Please close the outer end of a bearing housing on a lifting lever, and keep the bearing in place.

The housing is a round boss, 120 mm across, with a 90 mm bore and four M6 threads, 12 deep, on a 105 mm circle. It holds a sealed spherical roller bearing, 50 x 90 x 28, whose outer face lies 5 mm below the housing's end. The outer ring is 76 mm inside. The pin's end is flush with the bearing, and pin and inner ring swing against the housing as the lever moves.

The cylinder's pull goes through the bearing radially and doesn't reach your part. It only stops the outer ring from creeping outward. The hall is dry, but dust and hands should stay out. Quantity: 60 a year.

Only the outer ring may be touched, because the inner ring and the pin move. The cap therefore carries a raised rim, not a full plug: 80 mm inside, 89.9 outside and 5 deep. It reaches the outer ring just as the flange meets the housing. Inside the rim, 5 mm stay free over the pin and inner ring.

The rim also centres the cap in the 90 mm bore, with 0.1 mm of play. The flange matches the housing's 120 mm and is 6 mm thick. Four 6.6 mm holes on the 105 mm circle take the screws.

With so little load, mild steel S235 will do. The rim rules out a plain cut disc, so the cap is turned from a slice of bar, then drilled and blackened.

The model, in build123d:

```python
"""Lever cap."""

from build123d import *

PILOT_FIT = 0.1  # off a centring spigot
CLEAR = {5: 5.5, 6: 6.6, 8: 9, 10: 11, 12: 13.5, 16: 17.5, 20: 22}
PIVOT = (50, 90, 28)  # sealed spherical roller bearing BS2-2210-2RS
SLEEVE_BORE = 80
HOUSING_D = 120
HOUSING_PCD = 105
LEVER_CAP_T = 6
LEVER_CAP_SPIGOT = 5
DOWN = (Align.CENTER, Align.CENTER, Align.MAX)


def half_section(*corners, rounded=()):
    """The sketch of a turned piece, as radius and height; a corner's third number is its chamfer, or in rounded its radius."""
    points = []
    for before, c, after in zip(corners[-1:] + corners[:-1], corners, corners[1:] + corners[:1]):
        here = Vector(c[:2])
        points += [here + (Vector(n[:2]) - here).normalized() * c[2] for n in (before, after)] if len(c) > 2 else [here]
    with BuildSketch(Plane.XZ) as section:
        Polygon(*[(p.X, p.Y) for p in points], align=None)
        for r, z, radius in rounded:
            fillet(vertices().sort_by_distance((r, z, 0))[0], radius)
    return section.sketch


def sink(d, depth):
    """A hole down from each open location."""
    Cylinder(d / 2, depth, align=DOWN, mode=Mode.SUBTRACT)


spigot = (PIVOT[1] - PILOT_FIT) / 2
with BuildPart() as p:
    revolve(half_section((0, 0), (SLEEVE_BORE / 2, 0), (SLEEVE_BORE / 2, -LEVER_CAP_SPIGOT), (spigot, -LEVER_CAP_SPIGOT, 0.5), (spigot, 0),
                         (HOUSING_D / 2, 0), (HOUSING_D / 2, LEVER_CAP_T, 1), (0, LEVER_CAP_T)), Axis.Z)
    with Locations((0, 0, LEVER_CAP_T)), PolarLocations(HOUSING_PCD / 2, 4, 45):
        sink(CLEAR[6], LEVER_CAP_T)

result = p.part
```
